A table-top robot arm needs a base that fixes it to benches. The arm's round foot, Ø126, stands centrally on this part.

- Foot screws: five M5 × 12 on a 110 mm circle, at 0°, ±60° and ±120° from the front. They enter from above and reach 7.5 mm below the foot.
- Bench bolts: M8 with 16 mm washers, 54 mm to either side of the centre line. Benches differ, so each bolt may lie from 50 to 68 mm in front of or behind the centre.
- Bolts must be reachable with the arm in place.
- Tipping moment: up to 112 N m in any direction.
- Bench area available: 210 × 180 mm.
- Indoor use, often wiped and touched.
- 400 a year.

The foot screws come from above and the underside must lie flat on the bench, so the threads belong in this part. I mill it from 8 mm 6061 plate: M5 then engages over 7.5 mm, one and a half diameters, and no screw reaches the bench.

The outline is a cross of two rectangles, 184 × 126 and 124 × 154 mm, which spreads the tipping load in both directions and leaves out the far corners. All its corners have a 5 mm radius in plan, so a plain end mill cuts the inner ones and hands meet no pointed outer ones. Left square, the edges round the top and bottom faces could still cut a hand that wipes the plate, so they and the mouths of the slots have a 0.5 mm chamfer.

Four slots, 28 × 9 mm, take the M8 bolts and let them shift 9.5 mm either way. At the inner end a washer still clears the foot by 2 mm. Four narrower slots, 30 × 5 mm, lie further out. Anodising keeps the surface clean under wiping.

The part in CadQuery (millimetres):

```python
"""Mounting plate."""

import math
import cadquery as cq

PLATE_ARMS, PLATE_T, PLATE_CORNER, PLATE_EDGE = ((184, 126), (124, 154)), 8, 5, 0.5
PLATE_SLOTS = (((59, 54), 28, 9, 0), ((83, 39), 30, 5, 90))  # middle, length, width, heading
FOOT_BOLT_R = 55
FOOT_ANGLES = (-120, -60, 0, 60, 120)


def polar(r, angle):
    return r * math.cos(math.radians(angle)), r * math.sin(math.radians(angle))


plate = cq.Workplane("XY")
for size in PLATE_ARMS:
    plate = plate.union(cq.Workplane("XY").rect(*size).extrude(-PLATE_T))
plate = plate.edges("|Z").fillet(PLATE_CORNER)

for (x, y), length, width, turn in PLATE_SLOTS:
    slots = cq.Workplane("XY").rarray(2 * x, 2 * y, 2, 2).slot2D(length, width, turn).extrude(-PLATE_T)
    plate = plate.cut(slots)

plate = plate.faces("<Z or >Z").edges().chamfer(PLATE_EDGE)  # with the mouths of the slots

plate_holes = (
    cq.Workplane("XY")
    .pushPoints([polar(FOOT_BOLT_R, a) for a in FOOT_ANGLES])
    .circle(5 / 2)
    .extrude(-PLATE_T)
)

result = plate.cut(plate_holes)
```
